Wanted: the left half of a helicopter's tail boom. A mirrored right half joins it on the vertical centre plane.

Distances run aft from the boom's front end. Two clamp rings, 166.2 mm in bore and 12 mm wide, sit at 27 and 163 mm. The rear end, at 1,260 mm, takes a 97.5 mm plug that goes 24 mm in, its axis 30 mm higher than the rings'. Carriers for the tail shaft stand inside at 335 and 875 mm and can follow your shape. All of these are screwed on at 45° to the vertical: M5 at the rings and, 16 mm from the end, at the plug; M4 at the carriers.

The tail rotor pushes sideways with 123 N at 1,447 mm. A hard landing adds 0.4 kN downward near 1,400. Keep it stiff and light. 300 a year.

The bending moment grows toward the rings, so the boom does too: 166 mm round at the front, then a taper from 315 to 1,220 mm, down to 100 mm. The taper also takes up the 30 mm rise.

Split on the vertical plane, each half is an open trough with flat edges and no undercut, so it can be pressed from sheet. 5052-H32 forms well and welds well. The seams come at top and bottom, where the tail rotor's steady sideways push hardly stresses them. The edges stand 0.075 mm off the centre plane, for the weld.

With a 1.2 mm wall, the landing's 0.5 kN m at the rear ring gives about 20 MPa. Stiffness matters more: the closed tube gives about 145 N/mm at the tail rotor.

Each half has ten holes, two at each of five stations: 5.5 mm for the rings and plug, and a close 4.1 mm for the carriers, because those screws also locate them.

The model, in FreeCAD:

```python
"""Left boom shell. x forward, y to the left, z up; the boom's front end is at x = -385, with its axis at y = 0, z = 570."""

import math
import FreeCAD as App
import Part
from FreeCAD import Vector

SHAFT_Z = 600  # height of the tail shaft, and of the boom's axis at its rear end
X = Vector(1, 0, 0)
CLEAR = {3: 3.4, 4: 4.5, 5: 5.5, 6: 6.6, 8: 9, 10: 11}


def sin(angle):
    return math.sin(math.radians(angle))


def cos(angle):
    return math.cos(math.radians(angle))


BOOM_WALL = 1.2
BOOM_ROOT_Z, BOOM_ROOT_D, BOOM_END_D = 570, 166, 100
WELD_GAP = 0.15  # between the shells' trimmed edges
BOOM_FRONT, BOOM_END = -385, -1645
BOOM_ROWS = [(BOOM_END, SHAFT_Z, BOOM_END_D), (-1605, SHAFT_Z, BOOM_END_D), (-700, BOOM_ROOT_Z, BOOM_ROOT_D), (BOOM_FRONT, BOOM_ROOT_Z, BOOM_ROOT_D)]
CARRIER_XS = (-720, -1260)
RING_XS = (-412, -548)
DIAGONALS = [Vector(0, cos(a), sin(a)) for a in range(45, 360, 90)]
CONE_SCREW_AT = Vector(BOOM_END + 16, 0, SHAFT_Z)


def boom_at(x):
    """Height of the axis and diameter on the tapered length."""
    (x0, z0, d0), (x1, z1, d1) = BOOM_ROWS[1:3]
    share = (x - x0) / (x1 - x0)
    return z0 + (z1 - z0) * share, d0 + (d1 - d0) * share


def on_taper(x, way):
    """The point of the boom's skin on that side of its axis, and the way out of the skin."""
    here, ahead = [Vector(at, 0, boom_at(at)[0]) + way * (boom_at(at)[1] / 2) for at in (x, x + 1)]
    return here, (way - X * (ahead - here).dot(way)).normalize()


# point on the skin, way in, diameter, depth
BOOM_HOLES = [(CONE_SCREW_AT + way * (BOOM_END_D / 2), -way, CLEAR[5], 3) for way in DIAGONALS]
BOOM_HOLES += [(Vector(x, 0, BOOM_ROOT_Z) + way * (BOOM_ROOT_D / 2), -way, CLEAR[5], 3) for x in RING_XS for way in DIAGONALS]
BOOM_HOLES += [(at, -out, 4.1, 3) for at, out in [on_taper(x, way) for x in CARRIER_XS for way in DIAGONALS]]


def drill(at, along, d, depth):
    """A cutter that starts 1 mm outside the skin."""
    return Part.makeCylinder(d / 2, depth + 1, at - along, along)


def taper_end(x, z, r):
    circle = Part.makeCircle(r)
    circle.Placement = App.Placement(Vector(x, 0, z), App.Rotation(Vector(0, 1, -2), Vector(0, 2, 1), X, "ZXY"))
    return Part.Wire([circle])


def boom_body(wall=0, past=0):
    (x0, z0, d0), (x1, z1, d1), (x2, z2, d2), (x3, z3, d3) = BOOM_ROWS
    rear = Part.makeCylinder(d0 / 2 - wall, x1 - x0 + past, Vector(x0 - past, 0, z0), X)
    taper = Part.makeLoft([taper_end(x1, z1, d1 / 2 - wall), taper_end(x2, z2, d2 / 2 - wall)], True, True)
    front = Part.makeCylinder(d2 / 2 - wall, x3 - x2 + past, Vector(x2, 0, z2), X)
    return rear.multiFuse([taper, front])


side = 1

shell = boom_body().cut(boom_body(BOOM_WALL, 1))
half = Part.makeBox(
    BOOM_FRONT - BOOM_END + 20,
    BOOM_ROOT_D,
    2 * BOOM_ROOT_D,
    Vector(BOOM_END - 10, side * (WELD_GAP + BOOM_ROOT_D) / 2 - BOOM_ROOT_D / 2, BOOM_ROOT_Z - BOOM_ROOT_D),
)
shell = shell.common(half)
shell = shell.cut([drill(*hole) for hole in BOOM_HOLES if hole[0].y * side > 0])

result = shell
Part.show(result)
```
